Rotor shake blurs the film from our small quadcopter. Three of these parts will hang the camera, about 10 g with its bracket, from the deck above it. The rotors hover at 8,500 rpm, or 142 Hz, and we want the camera's own frequency near 50 Hz.

Take the top face of the bracket's plate as datum. That plate is 1.2 mm thick with a 3.4 mm hole. The deck's plate, also 1.2 mm with a 3.4 mm hole, starts 4.4 mm above the datum. Round one of the three parts there is a space 8.6 mm across; at the other two the nearest wall stands 3.9 mm from the part's axis. The camera may sway 1.3 mm any way, and full thrust pulls with 0.24 N on the three together. The part must go in by hand and stay in, outdoors, hot or cold. 180,000 a year.

At 50 Hz, 10 g needs (2π × 50)² × 0.010 = 990 N/m, or about 0.33 N/mm for each of three. Solid rubber in a 4.4 mm gap would be far stiffer, so the damper is a hollow ball, 6.4 mm across with a 0.55 mm wall, in silicone of 25 Shore A. The stiffness has to be tested. At 142 Hz such a mount passes about 14 % of the shake.

Each end has a 3.4 mm neck that fills the plate's hole and a 5 mm flange behind it. The neck is hollow too, with a 2.3 mm bore, so the flange folds and can be pulled through the hole. Its end is tapered to start it. Both ends are alike, so it can't be fitted the wrong way up.

Silicone stays soft in the cold. It's pressed between two halves that part along the axis, and the ball is stripped off the pin that forms its hollow.

The model, in CadQuery:

```python
"""Damper. A hollow ball of 25 Shore A. Its flanges fold to be pulled through the bracket's and the deck's holes."""

import cadquery as cq

WALL = 1.2
DAMPER_H, DAMPER_R, DAMPER_NECK, DAMPER_WALL, DAMPER_FLANGE, DAMPER_LIP = 4.4, 3.2, 1.7, 0.55, 2.5, 0.8

bore, shoulder, middle, end = DAMPER_NECK - DAMPER_WALL, DAMPER_NECK + 0.4, DAMPER_H / 2, -WALL - DAMPER_LIP


def upright_radius(width, height):
    """Radius of an arc that spans width and height and is upright at one end."""
    return (width**2 + height**2) / (2 * width)


outer = upright_radius(DAMPER_R - shoulder, middle)
inner = upright_radius(DAMPER_R - DAMPER_WALL - (shoulder - 0.25), middle - DAMPER_WALL)

result = (
    cq.Workplane("XZ")
    .polyline([
        (bore, DAMPER_WALL),
        (bore, end),
        (DAMPER_NECK, end),
        (DAMPER_FLANGE, -WALL - DAMPER_WALL),
        (DAMPER_FLANGE, -WALL),
        (DAMPER_NECK, -WALL),
        (DAMPER_NECK, 0),
        (shoulder, 0),
    ])
    .radiusArc((DAMPER_R, middle), -outer)
    .lineTo(DAMPER_R - DAMPER_WALL, middle)
    .radiusArc((shoulder - 0.25, DAMPER_WALL), inner)
    .close()
    .revolve(360, (0, 0, 0), (0, 1, 0))
    .mirror("XY", (0, 0, middle), union=True)
)
```
